- Turns a robot's elbow output through a right angle into the forearm, and leads the wires round that corner.
- Datum: the rim facing the elbow joint, z along its axis.
- Joint's flange: 96 mm spigot, 11 long, twelve M4 radial screws at z = 5.5, a 4 mm dowel midway between two of them, on the forearm's side; its shoulder, 106.4 mm across, meets the rim. Round it the joint's housing, 114 mm outside, turns 0.5 mm off the rim.
- Forearm: axis square to z at z = 61.5, shoulder 76 mm out; 80 mm spigot, 11 long, twelve M4 radial screws 5.5 mm from the shoulder, a 4 mm dowel midway between two of them, on the cap's side; 98 mm outside.
- Plastic cap on the far end: 121 mm round, seam slanted 20°, highest on the forearm's side, and crossing the axis at z = 96.9, with a gasket 2 mm thick when squeezed. Its four screws, on a 77 mm circle at 45° to the forearm, end in standoffs that also carry a wire clamp at z = 121; 45 mm standoffs are in stock.
- The wires rise on the axis to that clamp and return 28 mm beside it.
- 200 N m peak; dust; 300 a year.

Two sockets at right angles and an open end for the cap call for a casting: A356, gravity die cast round a sand core, then turned, milled and painted. The core must be sand, since the room under the web is 112 mm wide behind a throat of 92, and solid steel would not draw. Die and core give an even 4.5 mm wall in the drum.

Inside, a web spans the drum. At its four M3 threads it is 9 mm thick, with its face at z = 76, exactly one 45 mm standoff below the wire clamp. Its window is 64 mm wide, so the wires pass up the middle and come back down 28 mm off the axis.

Each socket is bored 4 mm deeper than its spigot and has a slot, open to the rim, for the dowel. Round the screws the outside is turned down, to 110 mm at the joint and 94 at the forearm, so that a band can cover them. At the forearm this leaves a ring of 94 over 80 mm: 200,000 x 47 / 1.82 million = 5 MPa, and still under 10 with the countersinks taken off.

The far end is cut on the 20° slant, 2 mm under the seam, for the gasket.

The model, in CadQuery:

```python
"""Elbow housing."""

import math
import cadquery as cq

UPPER_ARM_SIDE = 192
FOREARM_SIDE = 66
GAP = 0.5  # between two links that turn on each other
LEAD = 0.5  # lead-in chamfer
SLIP = 0.04
CLEAR = {2.5: 2.9, 3: 3.4, 4: 4.5, 5: 5.5, 6: 6.6, 8: 9.0}
SINK = 2.24  # ISO 10642 head over its thread


class Socket:
    """The end of a link: it takes a spigot, clocked by a dowel in a slot and drawn tight all round by radial screws under a band."""

    def __init__(self, outside, bore, band, groove, screw, screws, pin):
        self.outside = outside
        self.bore = bore
        self.band = band  # width
        self.groove = groove  # depth under the band
        self.screw = screw
        self.screws = screws
        self.pin = pin  # the dowel: size, length

    depth = property(lambda k: k.band + 4)
    rebate = property(lambda k: k.outside - 2 * k.groove)
    throat = property(lambda k: k.bore - 4)
    slot = property(lambda k: (k.pin[0] + SLIP, (k.band + k.pin[0]) / 2 + 0.5))  # width, depth


MID = Socket(outside=114, bore=96, band=11, groove=2, screw=4, screws=12, pin=(4, 10))
FORE = Socket(outside=98, bore=80, band=11, groove=2, screw=4, screws=12, pin=(4, 10))


class Drum:
    """The outside of a housing. z runs from its output face to its cap, x along its branch."""

    def __init__(self, diameter, taper, centre, branch, blend, seam, end, side):
        self.diameter = diameter
        self.taper = taper  # length over which it narrows to the output face
        self.centre = centre  # z of the branch
        self.branch = branch  # length of the branch
        self.blend = blend
        self.seam = seam  # z of the slanted seam on the axis
        self.end = end  # on the output side
        self.side = side  # in the branch

    radius = property(lambda d: d.diameter / 2)


BOARD_POSTS = 38.5  # radius of the four standoffs
WALL, PAD, CAST_FILLET = 4.5, 2, 3
SEAM_SLANT = 20
GASKET_GAP = 2
SLOPE = math.tan(math.radians(SEAM_SLANT))
MEDIUM_CENTRE, MEDIUM_SEAM, MEDIUM_PLATE = 64, 105, 129.1  # z of the medium joint's branch, seam and cable plate
ELBOW_WEB, ELBOW_WEB_THICK, ELBOW_WINDOW, ELBOW_STANDOFF = 76, 9, 64, 45
ELBOW = Drum(
    diameter=121, taper=3, centre=UPPER_ARM_SIDE - MEDIUM_CENTRE - GAP - FOREARM_SIDE, branch=76, blend=3,
    seam=ELBOW_WEB + ELBOW_STANDOFF - (MEDIUM_PLATE - MEDIUM_SEAM), end=MID, side=FORE)


def turned(corners):
    """A turned shape, from the corners (r, z) of its half section."""
    return cq.Workplane("XZ").polyline(corners).close().revolve(360, (0, 0, 0), (0, 1, 0))


def socket_screws(socket):
    """Countersunk clearance holes all round. A socket's frame lies in its rim, with z into it."""
    head = SINK * socket.screw / 2
    hole = CLEAR[socket.screw] / 2
    depth = (socket.rebate - socket.bore) / 2 + 1
    screw = (
        cq.Workplane("XY")
        .polyline([(-depth, 0), (-depth, hole), (hole - head, hole), (0.3, head + 0.3), (0.3, 0)])
        .close()
        .revolve(360, (0, 0, 0), (1, 0, 0))
        .val()
    )
    return (
        cq.Workplane("XY", origin=(0, 0, socket.band / 2))
        .polarArray(socket.rebate / 2, 180 / socket.screws, 360, socket.screws)
        .eachpoint(lambda place: screw.moved(place), True)
    )


def socket_bore(socket):
    """The bore of a socket, with its lead-in."""
    return turned([(0, 0), (socket.bore / 2 + LEAD, 0), (socket.bore / 2, LEAD), (socket.bore / 2, socket.depth), (0, socket.depth)])


def socket_slot(socket):
    """Open to the socket's rim, it takes the spigot's dowel."""
    return cq.Workplane("XY", origin=(socket.throat / 2, 0, 0)).box(
        (socket.outside - socket.throat) / 2, *socket.slot, centered=(False, True, False))


def drum_skin(drum):
    """Barrel and branch with their blend, cut at the seam."""
    top = drum.seam + drum.radius
    neck = drum.end.outside / 2
    barrel = turned([(0, 0), (-neck, 0), (-drum.radius, drum.taper), (-drum.radius, top), (0, top)])
    branch = cq.Workplane("YZ", origin=(0, 0, drum.centre)).circle(drum.side.outside / 2).extrude(drum.branch)
    above = (
        cq.Workplane(cq.Plane((0, 0, drum.seam), (1, 0, SLOPE), (-SLOPE, 0, 1)))
        .workplane(offset=-GASKET_GAP)
        .rect(400, 400)
        .extrude(200)
    )
    return barrel.union(branch).edges("%BSPLINE").fillet(drum.blend).cut(above)


def elbow_room(past=1):
    """What the core leaves on both sides of the web, and in the branch."""
    inside, throat, window, pad = ELBOW.radius - WALL, ELBOW.end.throat / 2, ELBOW_WINDOW / 2, BOARD_POSTS + 5
    under, floor, top = ELBOW_WEB - ELBOW_WEB_THICK, ELBOW_WEB - PAD, ELBOW.seam + SLOPE * ELBOW.radius + past
    shelf = ELBOW.radius - WALL - CAST_FILLET - 1  # where the web ends in the branch

    branch = cq.Workplane("YZ", origin=(0, 0, ELBOW.centre)).circle(ELBOW.side.throat / 2).extrude(ELBOW.branch + past)
    upper = (
        turned([(0, floor), (-inside, floor), (-inside, top), (0, top)])
        .faces("<Z")
        .edges()
        .fillet(CAST_FILLET)
    )
    lower = (
        turned([(0, -past), (-throat, -past), (-throat, ELBOW.end.depth + 2), (-inside, ELBOW.end.depth + 9), (-inside, under), (0, under)])
        .edges(cq.selectors.RadiusNthSelector(-1))
        .fillet(CAST_FILLET)
    )
    opening = cq.Workplane("XY", origin=(0, 0, under)).circle(window + 2).extrude(floor - under)
    web = (
        cq.Workplane("XZ")
        .moveTo(-window, under)
        .lineTo(-window, ELBOW_WEB)
        .lineTo(-pad, ELBOW_WEB)
        .lineTo(-pad, floor + 1.6)
        .tangentArcPoint((-1.6, -1.6))
        .lineTo(-shelf, floor)
        .lineTo(-shelf, under)
        .close()
        .revolve(360, (0, 0, 0), (0, 1, 0))
    )
    return branch.union(upper).union(lower).union(opening).cut(web)


def elbow_rebate():
    end = ELBOW.end
    return turned([
        (end.rebate / 2, 0), (end.rebate / 2, end.band), (end.outside / 2, end.band),
        (ELBOW.radius, end.band + 1), (ELBOW.radius + 4, end.band + 1), (ELBOW.radius + 4, 0)])


def side_rebate():
    side = ELBOW.side
    return (
        cq.Workplane("XY", origin=(0, 0, -1))
        .circle(side.outside / 2 + 1)
        .circle(side.rebate / 2)
        .extrude(side.band + 1)
    )


branch_frame = cq.Location(cq.Plane((ELBOW.branch, 0, ELBOW.centre), (0, 0, 1), (-1, 0, 0)))

elbow = drum_skin(ELBOW).cut(elbow_room())

# the socket on the output side
for tool in (socket_bore(ELBOW.end), elbow_rebate(), socket_slot(ELBOW.end), socket_screws(ELBOW.end)):
    elbow = elbow.cut(tool)

# the socket in the branch
for tool in (socket_bore(ELBOW.side), side_rebate(), socket_slot(ELBOW.side), socket_screws(ELBOW.side)):
    elbow = elbow.cut(cq.Workplane("XY").newObject([shape.moved(branch_frame) for shape in tool.vals()]))

# tapped holes for the standoffs
elbow = elbow.cut(
    cq.Workplane("XY", origin=(0, 0, ELBOW_WEB))
    .polarArray(BOARD_POSTS, 45, 360, 4)
    .circle(3 / 2)
    .extrude(-ELBOW_WEB_THICK)
)

result = elbow
```
